- Purpose: carries a worm wheel and drives a machine's camshaft that passes through it.
- Datum: the wheel's mid-plane; the camshaft enters from the negative side, through a bracket whose face is at -85, and ends at +100.
- Camshaft: 1 5/8 in (41.275 mm) with a 3/8 in key. The shaft must also be locked along it, from the positive end.
- Wheel: bore 82, from -22 to +22, pressed on from the positive end; key 22 wide, 9 high, 40 long.
- Two taper bearings, bore 80, 20 wide, inner faces at -48 and +48. A loose spacer fills +22 to +48.
- Two seals for a 76.2 shaft, lips at -75 and +75, slipped on from the ends.
- 240 N m at 44 rpm, reversing; tooth force 4 kN. 2,000 a year.

Everything slides on from the ends, so the diameters step down outward: an 88 mm shoulder from -48 to -22, then the wheel's seat, the 80 mm journals and the 76.2 mm seal lands. The wheel's seat is 82.09 mm, a 0.09 mm press. Tapers at both ends lead the seals on.

C45 tube saves drilling the 41.3 mm bore from solid. It is turned, broached for the through keyway, then ground on seats and lands, honed and blackened. Torsion is low: even counting only the ring between 25 and 35 mm radius, 240 N m gives about 5 MPa.

The wheel's keyseat lies opposite the bore's keyway, which leaves 14 mm of wall under it; on the same side it would be 10.

The positive end is a 74.5 mm nose with two M6 set screw holes, one over the key. A 12 mm screw on the key sinks just below the surface, clear of a passing seal.

The model, in build123d:

```python
"""Hollow shaft."""

from math import hypot, sqrt
from build123d import *

EDGE = 0.4  # chamfer on cut edges that a hand meets
WHEEL_BORE = 82
WHEEL_HUB = 44
FOOT_SOLE = -85
COVER_CLEAR = 9
OUT_BRG = (80, 110, 20)
OUT_BRG_Z = 48
OUT_SEAL = (76.2, 101.6, 9.5)
TIGHT_FIT = 0.02
OUT_BORE = 41.3
OUT_KEY = 9.525
OUT_KEY_TO = 25
OUT_TOP, OUT_NOSE_D, OUT_GROOVE_Z, OUT_SET_Z, SET_SCREW = 100, 74.5, 87, 94.5, 6  # groove and screw holes lie under the seal's diameter
OUT_FOOT, OUT_SET_TURNS = FOOT_SOLE + 1, (0, 90)  # the negative end, 1 short of the bracket's face
WHEEL_KEY = (40, 22, 9)
WHEEL_KEY_FLOOR = 35
SPACER_D = 88


def eased(points):
    """A closed outline in which each corner (r, z, c) has a chamfer of c."""
    out = []
    for before, p, after in zip([points[-1], *points], points, [*points[1:], points[0]]):
        for q in (before, after)[:2 if len(p) > 2 else 1]:
            f = p[2] / hypot(q[0] - p[0], q[1] - p[1]) if len(p) > 2 else 0
            out.append((p[0] + (q[0] - p[0]) * f, p[1] + (q[1] - p[1]) * f))
    return out


def outline(points, plane=Plane.XY):
    """A face through the points in which each corner (u, v, r) has a radius of r."""
    area = sum(p[0] * q[1] - p[1] * q[0] for p, q in zip(points, [*points[1:], points[0]]))
    face = Face(Wire.make_polygon([p[:2] for p in (points if area > 0 else points[::-1])]))
    for p in points:
        if len(p) > 2:
            face = face.fillet_2d(p[2], [face.vertices().sort_by_distance(p[:2])[0]])
    return plane * face


def turned(points):
    """A body of revolution about z, with chamfers."""
    return Solid.revolve(outline(eased(points), Plane.XZ), 360, Axis.Z)


def keyseat(floor, at, length, width):
    """A round-ended keyseat on the +x side of a shaft along z."""
    with BuildPart() as seat:
        with BuildSketch(Plane.YZ.offset(floor)), Locations((0, at)):
            SlotOverall(length, width, rotation=90)
        extrude(amount=10)
    return seat.part


BASE = (Align.CENTER, Align.CENTER, Align.MIN)


def flat_ring(outside, inside, thick, holes=(), hole=COVER_CLEAR):
    with BuildPart() as ring:
        with BuildSketch():
            Circle(outside / 2)
            Circle(inside / 2, mode=Mode.SUBTRACT)
            for place in holes:
                with Locations(place):
                    Circle(hole / 2, mode=Mode.SUBTRACT)
        extrude(amount=thick)
    return ring.part


def mirrored(points):
    return [(r, -z, *c) for r, z, *c in points[::-1]] + points


WHEEL_SEAT, OUT_JOURNAL, OUT_LAND = WHEEL_BORE / 2 + 0.045, (OUT_BRG[0] + TIGHT_FIT) / 2, OUT_SEAL[0] / 2
LAND_Z, NOSE_Z = OUT_BRG_Z + OUT_BRG[2] + 1, OUT_GROOVE_Z - 1
HOLLOW = [(OUT_BORE / 2, OUT_FOOT, 1), (OUT_LAND - 2.3, OUT_FOOT), (OUT_LAND, OUT_FOOT + 5), (OUT_LAND, -LAND_Z), (OUT_JOURNAL, -LAND_Z, 1), (OUT_JOURNAL, -OUT_BRG_Z),
          (SPACER_D / 2, -OUT_BRG_Z, 0.5), (SPACER_D / 2, -WHEEL_HUB / 2, 0.5), (WHEEL_SEAT, -WHEEL_HUB / 2), (WHEEL_SEAT, WHEEL_HUB / 2 - 3), (OUT_JOURNAL, WHEEL_HUB / 2 - 0.5),
          (OUT_JOURNAL, LAND_Z, 1), (OUT_LAND, LAND_Z), (OUT_LAND, NOSE_Z - 3), (OUT_NOSE_D / 2, NOSE_Z), (OUT_NOSE_D / 2, OUT_TOP, 1.5), (OUT_BORE / 2, OUT_TOP, 1)]
OUT_KEY_FROM = sqrt(OUT_BORE ** 2 - OUT_KEY ** 2) / 2 + EDGE  # where the keyway's chamfers end
OUT_KEYWAY = mirrored([(OUT_KEY_TO, OUT_KEY / 2), (OUT_KEY_FROM, OUT_KEY / 2), (OUT_KEY_FROM - 2, OUT_KEY / 2 + 2), (0, OUT_KEY / 2 + 2)])
OUT_SETS = [Rot(0, 0, turn) * Pos(0, 0, OUT_SET_Z) * Rot(0, 90, 0) for turn in OUT_SET_TURNS]

with BuildPart() as shaft:
    add(turned(HOLLOW))
    with Locations((0, 0, OUT_GROOVE_Z)):
        add(flat_ring(OUT_NOSE_D + 2, OUT_NOSE_D - 2, 2), mode=Mode.SUBTRACT)
    chamfer(shaft.edges(Select.LAST).filter_by(GeomType.CIRCLE).group_by(SortBy.RADIUS)[-1], EDGE)
    extrude(outline(OUT_KEYWAY), OUT_TOP, both=True, mode=Mode.SUBTRACT)
    add(Rot(0, 0, 180) * keyseat(WHEEL_KEY_FLOOR, 0, *WHEEL_KEY[:2]), mode=Mode.SUBTRACT)
    with Locations(*OUT_SETS):
        Cylinder(SET_SCREW / 2, OUT_LAND + 1, align=BASE, mode=Mode.SUBTRACT)

result = shaft.part
```
